- Top member of a baby crib's end panel. It ties two posts together, holds the upper ends of five bars, and is what people grip and see first.
- Datum: the middle of the panel, at the height of the posts' shoulders.
- Posts, 40 x 20 mm, centred at 315 mm to each side. Each ends in a tenon 24 wide, 8 thick and 18 mm high.
- Bars, 20 wide x 12 mm thick, at 0, 100 and 200 mm to each side. Their ends stand 24 mm above the datum.
- A child pushing on a bar puts 125 N sideways on the cap.
- The crib passes an 800 mm doorway.
- Indoors, within reach of small hands and teeth.
- Two per crib, 12,000 a year.

Everything below arrives from one side, so the cap is a single cherry board, 20 mm thick and 700 mm long, with all its mortises in the lower edge. It is routed to outline with the grain lengthwise, rounded over by 4 mm on both faces, mortised, glued into the panel, and only then stained and lacquered, since glue needs bare wood.

The top is an arch of 1100 mm radius, 92 mm high at the crown. The lower edge waves from 2 mm below the datum to 7 mm above it, and runs flat over the posts. The outer bars meet the wave just outside its highest point and are still held over 17 mm.

Bar mortises end 24.5 mm above the datum and post mortises 18.5 mm, so the post shoulders close before the tenons touch bottom. Above the rounding, about 4 mm of wood stays on each side of a bar.

With 125 N at the middle of a 630 mm span, the bending stress is under 4 MPa.

The cap takes seven bars at a pitch of 76.25 mm, not the brief's five. Five would leave gaps of 80 mm, and 85 mm beside the posts, where EN 716 allows a cot 65 mm at most: a baby's body can slip through and leave the head caught. Six would still leave 67 mm; seven leave 56 mm everywhere. The designer of the rail that holds the bars' lower ends is asked for the same seven mortises, at 0, 76.25, 152.5 and 228.75 mm to each side, and each panel needs two more bars.

The model, in FreeCAD:

```python
"""Cap."""

import FreeCAD as App
import Part
from FreeCAD import Vector

THICK = 20
SLAT_W = 20
SLAT_R = 3.5
LONG_SLAT_T = 12
FIT = 0.1                       # glue line, a side
CAP_SLAT_IN = 24
TENON_W, TENON_T, TENON_L = 24, 8, 18
MORTISE_R = SLAT_R + FIT
TENON_SLOT = TENON_W + 2 * SLAT_R   # the round ends lie beyond the square tenon
GLUE_ROOM = 0.5                 # lets the posts' shoulders seat first
TENON_DEPTH, CAP_SLAT_DEPTH = (length + GLUE_ROOM for length in (TENON_L, CAP_SLAT_IN))
POST_Y = 315
PITCH, END_SLATS = 76.25, 7     # gaps of 56, under a cot's limit of 65
CAP_HALF, CAP_H, CAP_ARCH_R, CAP_EDGE_R = 350, 92, 1100, 4
CAP_TIP_R = (17, 24)            # below, above
CAP_WAVE = ((0, -2), (200, 7), (284, 0))    # lower edge: belly, hollow, start of the post's seat
END_XS = [PITCH * (i - (END_SLATS - 1) / 2) for i in range(END_SLATS)]


def mortises(z, xs, width, thick, depth):
    """A row of round-cornered mortises, sunk into a face."""
    w, t = width + 2 * FIT, thick + 2 * FIT
    box = Part.makeBox(w, t, depth, Vector(-w / 2, -t / 2, z))
    upright = [e for e in box.Edges if e.BoundBox.ZLength > depth / 2]
    mortise = box.makeFillet(MORTISE_R, upright)
    return [mortise.translated(Vector(x, 0, 0)) for x in xs]


def point(x, z):
    """A point on the cap's front face."""
    return Vector(x, -THICK / 2, z)


def add_line(edges, x, z):
    """Carry the outline on with a straight line."""
    start = edges[-1].valueAt(edges[-1].LastParameter)
    edges.append(Part.LineSegment(start, point(x, z)).toShape())


def add_arc(edges, x, z):
    """Carry the outline on with an arc tangent to its last edge."""
    last = edges[-1]
    start = last.valueAt(last.LastParameter)
    tangent = last.tangentAt(last.LastParameter)
    end = point(x, z)
    chord = end - start
    length = chord.Length
    # the arc's middle lies on the bisector of tangent and chord
    reach = length / (2 * (length + tangent.dot(chord)))
    middle = start + (tangent * length + chord) * reach
    edges.append(Part.Arc(start, middle, end).toShape())


def cap_outline():
    low_r, high_r = CAP_TIP_R
    (belly_x, belly_z), (hollow_x, hollow_z), (seat_x, seat_z) = CAP_WAVE

    # the upper tip's rounding touches the arch at (arch_x, arch_z) and the end at tip_z
    centre_z = CAP_H - CAP_ARCH_R
    tip_x = CAP_HALF - high_r
    tip_z = centre_z + ((CAP_ARCH_R - high_r)**2 - tip_x**2) ** 0.5
    scale = CAP_ARCH_R / (CAP_ARCH_R - high_r)
    arch_x, arch_z = tip_x * scale, centre_z + (tip_z - centre_z) * scale

    # where the lower edge's arcs change their bend
    inner_x, inner_z = (belly_x + hollow_x * 3) / 4, (belly_z + hollow_z * 3) / 4
    outer_x, outer_z = (seat_x + hollow_x) / 2, (seat_z + hollow_z) / 2

    edges = [Part.Arc(point(-arch_x, arch_z), point(0, CAP_H), point(arch_x, arch_z)).toShape()]
    add_arc(edges, CAP_HALF, tip_z)
    add_line(edges, CAP_HALF, low_r)
    add_arc(edges, CAP_HALF - low_r, 0)
    add_line(edges, seat_x, seat_z)
    for x, z in (
        (outer_x, outer_z),
        (hollow_x, hollow_z),
        (inner_x, inner_z),
        (-inner_x, inner_z),
        (-hollow_x, hollow_z),
        (-outer_x, outer_z),
        (-seat_x, seat_z),
    ):
        add_arc(edges, x, z)
    add_line(edges, -CAP_HALF + low_r, 0)
    add_arc(edges, -CAP_HALF, low_r)
    add_line(edges, -CAP_HALF, tip_z)
    add_arc(edges, -arch_x, arch_z)
    return Part.Wire(edges)


belly = CAP_WAVE[0][1]
cap = Part.Face(cap_outline()).extrude(Vector(0, THICK, 0))
rims = [e for e in cap.Edges if e.BoundBox.YLength < THICK / 2]
cap = cap.makeFillet(CAP_EDGE_R, rims)
cap = cap.cut(mortises(belly, END_XS, SLAT_W, LONG_SLAT_T, CAP_SLAT_DEPTH - belly))
result = cap.cut(mortises(belly, (-POST_Y, POST_Y), TENON_SLOT, TENON_T, TENON_DEPTH - belly))
Part.show(result)
```
